The cover of a poultry-house robot is screwed to its body and taken off for service. The joint between them has to keep out dust and spray (IP53).

Datum: the centre of the body's opening, on the joint face.
- The body has a groove round its opening. The inner edge is a rectangle of 278 x 156 with corners of 6.5; the groove is 4 wide and 2 deep.
- The cover's flange is flat, 2 mm of printed plastic, and comes down hard on the joint face. The cover's wall carries its outer edge, 15 outside the groove's middle along the sides and 19 at the ends.
- Eight screws lie outside the groove, 90.5 apart along each long side. The two rows are 178 apart, with no screw between them across the ends.
- Both pieces are printed and not perfectly flat. The seal must close without bowing the flange between screws.
- It is opened many times and must spring back.
- Ammonia, damp, up to about 60 °C inside.
- One for each robot, 60 a year.

A soft seal suits a thin flange on widely spaced screws, so I use foam and not solid rubber: closed-cell EPDM, which soaks up no water and stands ammonia and 60 °C. The ring is cut flat in one piece, because a joint in a strip would be the first place to leak.

It is 3 thick in a groove 2 deep. When the cover lands on the joint face the foam is squeezed by a third, which takes up unevenness in both printed faces. The hard stop keeps anyone from crushing it further, so it can spring back.

The band is 3 wide, 0.5 mm clear of each groove wall. It drops in without stretching and has room to swell sideways under pressure. A thin line of glue on the groove's floor keeps it there when the cover is lifted. Its inner edge therefore measures 279 x 157 with corners of 7.

If the foam pushes back with about 0.05 MPa, the ring of some 2,600 mm² needs 130 N, or 16 N a screw.

That is 0.15 N on each millimetre of the ring, and the flange carries it like a shelf on the cover's wall. With 2,000 MPa for the print it gives 0.15 x 19³ / (3 x 2,000 x 0.67) = 0.26 mm at the ends and 0.13 mm along the sides. The wall is as thin and tilts with it: bending over some 38 mm up to the deck, it adds about 0.15 x 19² x 38 / (4 x 2,000 x 0.67) = 0.38 mm at the ends. It also bends by up to 0.1 mm across them. That makes 0.74 mm under the full push. The push eases as the flange lifts, so 1 / (1 + 0.74) = 0.57 mm of the squeeze is left.

So the joint closes when cold, but the flange does bow, and the brief rules that out. Warmth makes it worse: if the print keeps a quarter of its stiffness at 60 °C, only 1 / (1 + 4 x 0.74) = 0.25 mm is left to take up the unevenness of both faces.

The ring can stay as it is; the cover must change. It needs upright ribs inside, 2 thick and at most 40 apart, across both ends and between the screws along the sides. They tie the flange to the wall and reach inward over the groove. Between two ribs the flange, 22 wide at the ends, gives 0.15 x 40⁴ / (384 x 2,000 x 14.7) = 0.03 mm. With the wall's 0.1 mm that leaves the foam about 0.9 mm of squeeze when cold and 1 / (1 + 4 x 0.13) = 0.66 mm at 60 °C.

CAD program (CadQuery, mm):

```python
"""Shell gasket. The origin is the centre of the body's opening, on the groove's floor: z = 0 lies 2 below the joint face."""

import cadquery as cq

HATCH_L = 275
HATCH_W = 153
HATCH_R = 5
GASKET_T = 3
GASKET_W = 3
GROOVE_W = 4
GROOVE_LAND = 1.5
SHELL_GROOVE = (HATCH_L + 2 * GROOVE_LAND, HATCH_W + 2 * GROOVE_LAND, HATCH_R + GROOVE_LAND)


def rounded_block(inner, distance):
    """A gasket-thick block, a distance outside a rounded rectangle."""
    return (
        cq.Workplane("XY")
        .rect(inner[0] + 2 * distance, inner[1] + 2 * distance)
        .extrude(GASKET_T)
        .edges("|Z")
        .fillet(inner[2] + distance)
    )


groove = SHELL_GROOVE

margin = (GROOVE_W - GASKET_W) / 2
result = rounded_block(groove, margin + GASKET_W).cut(rounded_block(groove, margin))
```
